- The rail under a cabinet door: it ties the front posts together and carries the door's lower pivot.
- Datum: mid-length x 0, post fronts y 0 (backward positive), underside z 0, top z 47.
- Posts at x ±152, each with one mortise: y 5.9–14.1, 22.5 deep, z 1.6–45.4, ends R3.
- Face: radius 730, 16 forward at the middle; visible, red-brown.
- Floor board: 9 thick, top at z 47, front edge at y 26.5.
- Pivot at x 129.4, y 4.3: plate 34 × 10 × 3, round-ended, turned 8.4° along the bow, top at z 48. Its 6 mm screw goes in from below; the 10 mm head lies at z 27.5–32. Neither may touch wood. Two 3 × 16 countersunk wood screws, 12 each side of the pivot, hold the plate.
- Loads: door 10 N down and 290 N sideways; 40 Nm from a dragged foot.
- Quantity: 200 a year.

The dragged foot sets the joint. One tenon, 8 thick and 39 high, has a section modulus of 8 × 39² / 6 = 2,028 mm³. If it took all 40 Nm alone it would see 20 MPa, which cherry bears well.

The rail is sawn from cherry, tenoned while square and then bowed on the router. It is 34 deep at the posts and keeps a flat rear face to lie on.

A rebate 8 deep and 9 high along the top rear edge supports the floor board and leaves it flush. The pivot plate's recess is only 2 deep, so the 3 mm plate stands 1 proud and holds the door off the rail.

The screw's hole is 7 wide at the top and 11 from z 34 down. The head passes in from below, and a key can reach it there.

CAD program (FreeCAD, mm):

```python
"""Bottom rail."""

from math import asin, degrees, radians, tan
import FreeCAD as App
import Part
from FreeCAD import Vector

WIDTH = 400
POST = 48
HALF = WIDTH / 2 - POST  # half of the opening
BOW = 16
BOW_R = (HALF**2 + BOW**2) / (2 * BOW)
BOW_Y = BOW_R - BOW  # centre of the bow
FIT = 0.1
LEAD = 1  # added to the plate screws' length for their pilot holes
RAIL_D = 34
BOTTOM_H = 47
TENON_T = 8
TENON_L = 22
CHEEK = 6
SHOULDER = 4
BOARD = 9
FLOOR_LAP = 8
DOOR_GAP = 2
DOOR_T = 18
FIELD_X = 107
FIELD_A = degrees(asin(FIELD_X / BOW_R))
PIVOT_X, PLATE_W, PROUD = 24, 10, DOOR_GAP / 2  # from the inner edge of the door's hinge stile; the door has a plate too, as proud as this one, and the two meet in the gap
RAIL_PLATE_T, RAIL_PLATE_XS, RAIL_PLATE_L = 3, (-12, 12), 34
JOURNAL_HOLE, HEAD_HOLE, HEAD_FLOOR = 7, 11, 13  # the pivot screw touches no wood
SHORT_SCREW_L = 16
PILOT_D = 2.1


def on_bow(angle, depth=0, z=0):
    """A place on the bowed face: x along it, y into the wood."""
    turn = App.Placement(Vector(0, BOW_Y, z), App.Rotation(Vector(0, 0, 1), angle))
    return turn * App.Placement(Vector(0, depth - BOW_R, 0), App.Rotation())


HINGE = on_bow(FIELD_A) * App.Placement(Vector(PIVOT_X, DOOR_T / 2, 0), App.Rotation())


def block(xs, ys, zs):
    """A box between two values on each axis."""
    size = [abs(b - a) for a, b in (xs, ys, zs)]
    return Part.makeBox(*size, Vector(min(xs), min(ys), min(zs)))


def bowed(half, rear, height):
    """A solid blank with a bowed face and a flat rear."""
    face = Part.Arc(Vector(-half, 0, 0), Vector(0, -BOW, 0), Vector(half, 0, 0)).toShape()
    back = Part.makePolygon([
        Vector(half, 0, 0),
        Vector(half, rear, 0),
        Vector(-half, rear, 0),
        Vector(-half, 0, 0),
    ])
    return Part.Face(Part.Wire([face] + back.Edges)).extrude(Vector(0, 0, height))


TENONS = (-HALF - TENON_L, HALF + TENON_L), (CHEEK, CHEEK + TENON_T), (SHOULDER, BOTTOM_H - SHOULDER)
FLOOR_REBATE = (-HALF, HALF), (RAIL_D - FLOOR_LAP, RAIL_D), (BOTTOM_H - BOARD, BOTTOM_H)


def pivot_seat(z, depth):
    """Recess and pilot holes for a rail plate, and the pivot screw's way in from the far face."""
    r = PLATE_W / 2 + FIT
    end = RAIL_PLATE_L / 2 + FIT
    x = end - r
    outline = Part.Wire([
        Part.LineSegment(Vector(-x, -r, z), Vector(x, -r, z)).toShape(),
        Part.Arc(Vector(x, -r, z), Vector(end, 0, z), Vector(x, r, z)).toShape(),
        Part.LineSegment(Vector(x, r, z), Vector(-x, r, z)).toShape(),
        Part.Arc(Vector(-x, r, z), Vector(-end, 0, z), Vector(-x, -r, z)).toShape(),
    ])
    recess = Part.Face(outline).extrude(Vector(0, 0, -depth))
    pilot_l = SHORT_SCREW_L + LEAD
    pilots = [
        Part.makeCylinder(PILOT_D / 2, pilot_l, Vector(px, 0, z - pilot_l))
        for px in RAIL_PLATE_XS
    ]
    head_z = z - HEAD_FLOOR
    sink = (HEAD_HOLE - JOURNAL_HOLE) / 2 / tan(radians(118 / 2))
    profile = Part.makePolygon([
        Vector(0, 0, 0),
        Vector(HEAD_HOLE / 2, 0, 0),
        Vector(HEAD_HOLE / 2, 0, head_z),
        Vector(JOURNAL_HOLE / 2, 0, head_z + sink),
        Vector(JOURNAL_HOLE / 2, 0, z),
        Vector(0, 0, z),
        Vector(0, 0, 0),
    ])
    screw = Part.Face(profile).revolve(Vector(0, 0, 0), Vector(0, 0, 1), 360)
    seat = recess.multiFuse(pilots + [screw])
    seat.Placement = HINGE
    return seat


result = (
    bowed(HALF, RAIL_D, BOTTOM_H)
    .fuse(block(*TENONS))
    .cut(block(*FLOOR_REBATE))
    .cut(pivot_seat(BOTTOM_H, RAIL_PLATE_T - PROUD))
    .removeSplitter()
)
Part.show(result)
```
